The fixed body of a guided air cylinder is bolted to a machine and holds two 10 mm shafts, 68 mm apart, each in two butted ball bushings (19 mm outside, 29 mm long) between 20 x 3 mm wipers. Measured back from the front face, midway between the shafts, the cylinder's 22 mm head seats at 25 mm and its side port lies at 35.5 mm; its 15.85 mm threaded nose points forward into a 21.5 x 9.5 mm ring nut, which must stay below the face, and a flat on the nose, 7.2 mm from the axis at 16 mm, must keep the port facing away from the machine. The machine offers two M5 screws 40 mm apart at 16 mm and two 4 mm dowels 68 mm apart at 38 mm, or DIN 508 M5 T-nuts in two rows 40 mm apart; the nut pulls with 285 N, each front bushing presses with 73 N, the body may fill 110 x 35 mm, and 1,000 are needed a year. The port side also carries sensors and their leads on six M3 threads, with a flag that moves with the shafts 30.5 mm from the middle, and each flank offers two M4 threads.

Two rows of T-nuts call for long slots, and at 1,000 a year one extrusion die saves milling them in every block. The block is sawn from 6063-T6 section and anodised. Its 64 mm length is two bushings and two wipers.

Both 19.02 mm bores, the 15.9 mm nose seat and the notch's floor, which the head is clamped against, are finished in one set-up, so shafts and cylinder run parallel. The bores leave room for retaining compound.

The section is 98 x 31 mm. Channels 12 mm wide and 6 mm deep sink the M5 heads on the port side. The notch for the cylinder is 34 mm wide there, which gives room round the port, but only 25 mm between the T-slots, leaving 2 mm walls. Between a T-slot's corner and a bushing's bore the wall is 1.6 mm.

A pocket 23 mm square and 12 mm deep hides the ring nut. An M4 thread in the centre rib takes a set screw that bears on the nose's flat.

CAD program (CadQuery, mm):

```python
"""Block. Its front face is z = 0 and z runs back; the port side, called front in the code, faces -y, and the machine is at +y."""

import math
import cadquery as cq


class Tapped:
    """A tapped hole: thread, tap drill, and the depth of each at full diameter."""

    def __init__(self, d, pitch, drill, depth, drilled):
        self.d = d
        self.pitch = pitch
        self.drill = drill
        self.depth = depth
        self.drilled = drilled


SHAFT_CENTRES = 68
SHAFT_XS = (-SHAFT_CENTRES / 2, SHAFT_CENTRES / 2)
LEAD_IN = 0.5
MOUTH = 0.2  # countersink of tapped and reamed holes
DRILL_POINT = 118
DOWEL_D, DOWEL_DRILL, DOWEL_DEPTH, DOWEL_DRILLED = 4, 3.8, 4, 4.5  # +0.03/0 for ISO 2338 dowels
FLAG_X = 30.5
BLOCK_W, BLOCK_H, BLOCK_L = 98, 31, 64
BLOCK_CORNER = 1
RIB_W, CHANNEL_W, CHANNEL_DEPTH, CHANNEL_CORNER = 29, 12, 6, 1
MOUNT_PITCH, MOUNT_D, MOUNT_Z = 40, 5.5, 16  # for ISO 4762 M5, heads sunk in the channels
SLOT_OPENING, SLOT_LIP, SLOT_W, SLOT_DEPTH = 6.2, 4.5, 11, 9  # for DIN 508 M5 T-nuts, foot 10 x 4, 8 high
SLOT_CORNER, SLOT_FLOOR_CORNER, SLOT_WALL = 0.5, 1, 2
NOTCH_W, NOTCH_Z, NOTCH_CORNER = 34, 25, 1
NOTCH_BACK_W = MOUNT_PITCH - SLOT_W - 2 * SLOT_WALL  # narrower between the T-slots, which stay whole from end to end
NOTCH_BACK_Y, NOTCH_BACK_R = BLOCK_H / 2 - SLOT_DEPTH, 8.5
BUSHING_BORE = 19.02  # H7 with room for retaining compound
WIPER_BORE, WIPER_L = 20, 3
NOSE_SEAT_D = 15.9
POCKET_W, POCKET_DEPTH, POCKET_CORNER = 23, 12, 6  # room for the ring nut, and for the piston rod's locknut, which enters by 1 when the slide is retracted
BLOCK_DOWEL_Z = 38
SET_HOLE = Tapped(4, 0.7, 3.3, 9, 9)  # its screw keeps the port facing away from the machine
SENSOR_HOLE = Tapped(3, 0.5, 2.5, 3.5, 4.6)
SENSOR_XS, SENSOR_INSET = (FLAG_X, 44.5), 7
SENSOR_HOLES = [(x, SENSOR_INSET) for x in SENSOR_XS] + [(-x, BLOCK_L - SENSOR_INSET) for x in SENSOR_XS]
CLIP_HOLE = Tapped(3, 0.5, 2.5, 5, 7)  # one in each channel
CLIP_INSET = 3
CLIP_HOLES = [(-17.5, CLIP_INSET), (21, BLOCK_L - CLIP_INSET)]
FLANK_HOLE = Tapped(4, 0.7, 3.3, 6, 8)  # a pair in each flank
FLANK_PITCH, FLANK_INSET = 21, 16
FLANK_ZS = {-1: FLANK_INSET, 1: BLOCK_L - FLANK_INSET}


def point_length(d):
    """How far a twist drill's point runs ahead of its full diameter."""
    return d / 2 / math.tan(math.radians(DRILL_POINT / 2))


def stepped_hole(d, depth, drill, drilled, point=0, mouth=MOUTH):
    """The room of a hole that goes down from z = 0: countersink, finished size, drilled size, point."""
    points = [(0, 0), (d / 2 + mouth, 0), (d / 2, -mouth), (d / 2, -depth), (drill / 2, -depth), (drill / 2, -drilled), (0, -drilled - point)]
    return cq.Workplane("XZ").polyline(list(dict.fromkeys(points))).close().revolve(360, (0, 0, 0), (0, 1, 0))


def tapped_hole(hole):
    return stepped_hole(hole.d, hole.depth, hole.drill, hole.drilled, point_length(hole.drill))


def dowel_hole():
    return stepped_hole(DOWEL_D, DOWEL_DEPTH, DOWEL_DRILL, DOWEL_DRILLED)


def seat(d, depth):
    return stepped_hole(d, depth, d, depth, mouth=LEAD_IN)


def facing(way, room, *points):
    """Copies of a hole's room at places on a face whose outward direction is way."""
    return cq.Workplane().newObject([room.val().moved(cq.Plane(origin=point, normal=way).location) for point in points])


def block_outline():
    """The corners (x, y, radius) of the extruded section: channels on the port side, T-slots on the other."""
    w, h, slot = BLOCK_W / 2, BLOCK_H / 2, MOUNT_PITCH / 2
    rib, floor = RIB_W / 2, CHANNEL_DEPTH - h
    channel = [(rib, -h, BLOCK_CORNER), (rib, floor, CHANNEL_CORNER), (rib + CHANNEL_W, floor, CHANNEL_CORNER), (rib + CHANNEL_W, -h, BLOCK_CORNER)]
    flank = [(SLOT_OPENING / 2, h, SLOT_CORNER), (SLOT_OPENING / 2, h - SLOT_LIP, SLOT_CORNER), (SLOT_W / 2, h - SLOT_LIP, SLOT_CORNER), (SLOT_W / 2, h - SLOT_DEPTH, SLOT_FLOOR_CORNER)]
    t_slot = [(slot + x, y, r) for x, y, r in flank] + [(slot - x, y, r) for x, y, r in reversed(flank)]
    right = [*channel, (w, -h, BLOCK_CORNER), (w, h, BLOCK_CORNER), *t_slot]
    return right + [(-x, y, r) for x, y, r in reversed(right)]


def notch_front():
    """The wide part of the cylinder's notch, open toward the port side."""
    return (
        cq.Workplane()
        .box(NOTCH_W, 2 * BLOCK_H, BLOCK_L, centered=(True, True, False))
        .edges("|Z").fillet(NOTCH_BACK_R)
        .faces("<Z").edges().fillet(NOTCH_CORNER)
        .translate((0, NOTCH_BACK_Y - BLOCK_H, NOTCH_Z))
    )


front, floor = -BLOCK_H / 2, CHANNEL_DEPTH - BLOCK_H / 2
wiper_seat, nose_seat, dowel = seat(WIPER_BORE, WIPER_L), seat(NOSE_SEAT_D, NOTCH_Z), dowel_hole()
notch = notch_front()
set_hole, sensor_hole, clip_hole, flank_hole = map(tapped_hole, (SET_HOLE, SENSOR_HOLE, CLIP_HOLE, FLANK_HOLE))

block = cq.Workplane().polyline([(x, y) for x, y, _ in block_outline()]).close().extrude(BLOCK_L)
for x, y, radius in block_outline():
    block = block.edges(cq.selectors.NearestToPointSelector((x, y, BLOCK_L / 2))).fillet(radius)
bores = cq.Workplane().pushPoints([(x, 0) for x in SHAFT_XS]).circle(BUSHING_BORE / 2).extrude(BLOCK_L)
block = block.cut(bores)

# Notch and seat for the cylinder, pocket for its nut
notch_back = (
    cq.Workplane()
    .box(NOTCH_BACK_W, 2 * BLOCK_H, BLOCK_L, centered=(True, True, False))
    .edges("|Y").fillet(NOTCH_CORNER)
    .translate((0, 0, NOTCH_Z))
)
pocket = (
    cq.Workplane()
    .box(POCKET_W, POCKET_W, POCKET_DEPTH, centered=(True, True, False))
    .edges("|Z").fillet(POCKET_CORNER)
)
block = (
    block.cut(notch_back)
    .cut(notch)
    .cut(nose_seat.translate((0, 0, NOTCH_Z)))
    .cut(pocket)
    .cut(facing((0, -1, 0), set_hole, (0, front, MOUNT_Z)))
)

# Wiper seats in all four bore mouths
block = block.cut(facing((0, 0, -1), wiper_seat, *[(x, 0, 0) for x in SHAFT_XS]))
block = block.cut(facing((0, 0, 1), wiper_seat, *[(x, 0, BLOCK_L) for x in SHAFT_XS]))

# Mounting and dowel holes
mount_holes = (
    cq.Workplane("XZ")
    .pushPoints([(i * MOUNT_PITCH / 2, MOUNT_Z) for i in (-1, 1)])
    .circle(MOUNT_D / 2)
    .extrude(BLOCK_H, both=True)
)
block = block.cut(mount_holes)
block = block.cut(facing((0, 1, 0), dowel, *[(x, -front, BLOCK_DOWEL_Z) for x in SHAFT_XS]))

# Tapped holes for sensors and their leads
block = block.cut(facing((0, -1, 0), sensor_hole, *[(x, front, z) for x, z in SENSOR_HOLES]))
block = block.cut(facing((0, -1, 0), clip_hole, *[(x, floor, z) for x, z in CLIP_HOLES]))
for side, z in FLANK_ZS.items():
    block = block.cut(facing((side, 0, 0), flank_hole, *[(side * BLOCK_W / 2, j * FLANK_PITCH / 2, z) for j in (-1, 1)]))

result = block
```
